A quadcopter of 661 g lands on this pad, which sits under the middle of its flat bottom plate. The plate has a hexagonal window, 21 mm across flats, at its centre and six smaller windows round that. Four M2 button heads, 3.5 mm across and 1.3 mm high, stand out of the plate on a 25.5 mm square about the centre. Other heads further out stand up to 1.8 mm proud and must not touch the floor. The centre of gravity can lie some 11 mm ahead of the centre, and 93 mm propeller ducts centred 52.5 mm fore and aft and 55 mm to each side must stay open below. Make 3,000 a year, for dry floors and ground.

Soft landings and clear screw heads call for a thick, light pad, so I choose 5 mm foam. It leaves 3.2 mm under the tallest head before it compresses. The pad is 42 mm long and 52 mm wide, so its front edge lies 21 mm ahead of the centre, well beyond the 11 mm that the centre of gravity can reach. The corners are cut off to stay out of the propellers' wash.

Four 5 mm holes on the 25.5 mm square let the pad lie flat round the M2 heads. About 1,975 mm² remains, of which some 1,165 mm² has plate behind it and not a window, so the standing aircraft presses with 6.5 N / 1,165 mm² = 5.6 kPa on average. With the centre of gravity 11 mm ahead, this rises to roughly 14 kPa at the front edge. Soft open-cell foam could squash there and let the heads near the nose touch the floor, so the sheet must be firm closed-cell foam, such as EVA, that takes at least 35 kPa to squash by 25%. It then gives about 14 / 35 × 25% = 10%, or 0.5 mm, at the front edge, and heads 52 mm ahead of the centre sink about 1 mm. The shape is flat with straight edges, so a steel-rule die cuts outline and holes in one stroke from adhesive-backed sheet.

The part in OpenSCAD (millimetres):

```openscad
// Landing pad.

$fn = 96;

SKID_T = 5;
STACK_PITCH = 25.5;
QUARTERS = [[-1, -1], [-1, 1], [1, 1], [1, -1]];
STACK = [for (q = QUARTERS) q * STACK_PITCH / 2];
SKID_EDGE = [[21, 17.6], [13.2, 26]];
SKID_EDGE_R = 2;
SKID_HOLE_D = 5;
eps = 0.01;

// The skid's corners, mirrored into all four quarters and rounded.
module outline() {
    offset(r = SKID_EDGE_R) offset(delta = -SKID_EDGE_R)
        hull()
            for (q = QUARTERS)
                polygon(concat([[0, 0]], [for (c = SKID_EDGE) [q.x * c.x, q.y * c.y]]));
}

difference() {
    linear_extrude(SKID_T) outline();
    for (p = STACK)  // room for the four M2 button heads
        translate([p.x, p.y, -eps])
            cylinder(d = SKID_HOLE_D, h = SKID_T + 2 * eps);
}
```
